- Backs the rubber safety edge across one end of a mobile robot and takes the knocks at floor level.
- Datum: the shell's lower edge at the middle of the end, on the outer face.
- Shell: 2 mm sheet, 700 mm wide, bowed to a radius of 1000 mm, with 70 mm corners that turn into straight sides. A 4 mm flat lies between bow and corner.
- Safety edge: self-adhesive, 21 mm high and 16 mm deep, level with the shell's lower edge. It reaches 350 mm each way along the skin.
- The edge's 3 mm lead goes into the shell 95 mm to the left of the middle, seen from outside, and 17 mm up.
- Side covers begin 14.9 mm past the end of each corner.
- No screw heads may show outside.
- 120 a year, indoors.

The thin shell would dent behind the rubber, so the rail is a 5 mm strip of 5052, which rolls to the corner radius without cracking. It is 40 mm high: the lower 21 mm carry the safety edge, and the rest shows as a painted band. The strip follows bow and corners and runs 14 mm along each side, ending 0.9 mm before the side covers.

It is cut flat by laser, then rolled. Left as the laser cuts them, its edges would be sharp where a hand meets them: along the top, at the ends, and under the corners past the safety edge. So the strip's outline is broken by 0.3 mm all round, on both faces, before it is painted. Four M4 threads, 130 and 290 mm from the middle, take screws from inside the shell. They sit 17 mm up, behind the safety edge, so the open thread ends are covered. An M4 x 6 through the 2 mm wall has 4 mm of thread and stays 1 mm short of the rubber. A 5 mm hole passes the lead in its grommet.

The part in CadQuery (millimetres):

```python
"""Bumper rail.

The origin is on the floor under the robot's middle, z is up and this end faces -y. The datum, on the shell's lower edge, is at (0, -400, 26)."""

from math import asin, atan2, cos, hypot, pi, sin
import cadquery as cq

HALF_W = 350
HALF_L = 400
HEM_Z = 26
BOW_R, CORNER_R = 1000, 70
BLEND = 4  # the rolls need a flat between bow and corner
RAIL_T, RAIL_TOP, RAIL_RETURN = 5, 66, 14
BUMPER_SCREWS, BUMPER_SCREW_Z = (-290, -130, 130, 290), 43  # from inside the wall into the rail
EDGE_LEAD_S = -95
EDGE_LEAD_Z = 43
LEAD_D = 5
EDGE_BREAK = 0.3  # all round the strip, as a hand meets its cut edges
BOW = asin((HALF_W - CORNER_R) / hypot(BOW_R - CORNER_R, BLEND)) - atan2(BLEND, BOW_R - CORNER_R)
SIDE_HALF = HALF_L - BOW_R + (BOW_R - CORNER_R) * cos(BOW) - BLEND * sin(BOW)
S_BOW = BOW_R * BOW
S_BLEND = S_BOW + BLEND
S_CORNER = S_BLEND + CORNER_R * (pi / 2 - BOW)
S_RAIL = S_CORNER + RAIL_RETURN


def skin(s, inset=0):
    """Point and heading of the front half's plan at station s, inset from the outer skin."""
    run = abs(s)
    if run <= S_BLEND:
        turn, flat = min(run, S_BOW) / BOW_R, max(run - S_BOW, 0)
        x = (BOW_R - inset) * sin(turn) + flat * cos(turn)
        y = BOW_R - HALF_L - (BOW_R - inset) * cos(turn) + flat * sin(turn)
    else:
        turn = BOW + (min(run, S_CORNER) - S_BLEND) / CORNER_R
        x = HALF_W - CORNER_R + (CORNER_R - inset) * sin(turn)
        y = -SIDE_HALF - (CORNER_R - inset) * cos(turn) + max(run - S_CORNER, 0)
    return (x, y, turn) if s >= 0 else (-x, y, -turn)


def on_skin(s, z, inset=0):
    """A place on the skin: x along it, y up, z outward."""
    x, y, turn = skin(s, inset)
    return cq.Plane((x, y, z), (cos(turn), sin(turn), 0), (sin(turn), -cos(turn), 0))


def skin_line(outline, stops, inset):
    """Carry the outline on along the skin's lines and arcs, from the first stop to the last."""
    for a, b in zip(stops, stops[1:]):
        end = skin(b, inset)[:2]
        if abs(skin(a)[2] - skin(b)[2]) > 1e-9:
            outline = outline.threePointArc(skin((a + b) / 2, inset)[:2], end)
        else:
            outline = outline.lineTo(*end)
    return outline


stops = [-S_RAIL, -S_CORNER, -S_BLEND, -S_BOW, S_BOW, S_BLEND, S_CORNER, S_RAIL]
outline = cq.Workplane("XY", origin=(0, 0, HEM_Z)).moveTo(*skin(-S_RAIL, -RAIL_T)[:2])
outline = skin_line(outline, stops, -RAIL_T).lineTo(*skin(S_RAIL)[:2])
outline = skin_line(outline, stops[::-1], 0).close()

rail = outline.extrude(RAIL_TOP - HEM_Z).edges("<Z or >Z or >Y").chamfer(EDGE_BREAK)
for s in BUMPER_SCREWS:
    rail = rail.cut(cq.Workplane(on_skin(s, BUMPER_SCREW_Z)).circle(4 / 2).extrude(RAIL_T + 1, both=True))
rail = rail.cut(cq.Workplane(on_skin(EDGE_LEAD_S, EDGE_LEAD_Z)).circle(LEAD_D / 2).extrude(RAIL_T + 1, both=True))

result = rail
```
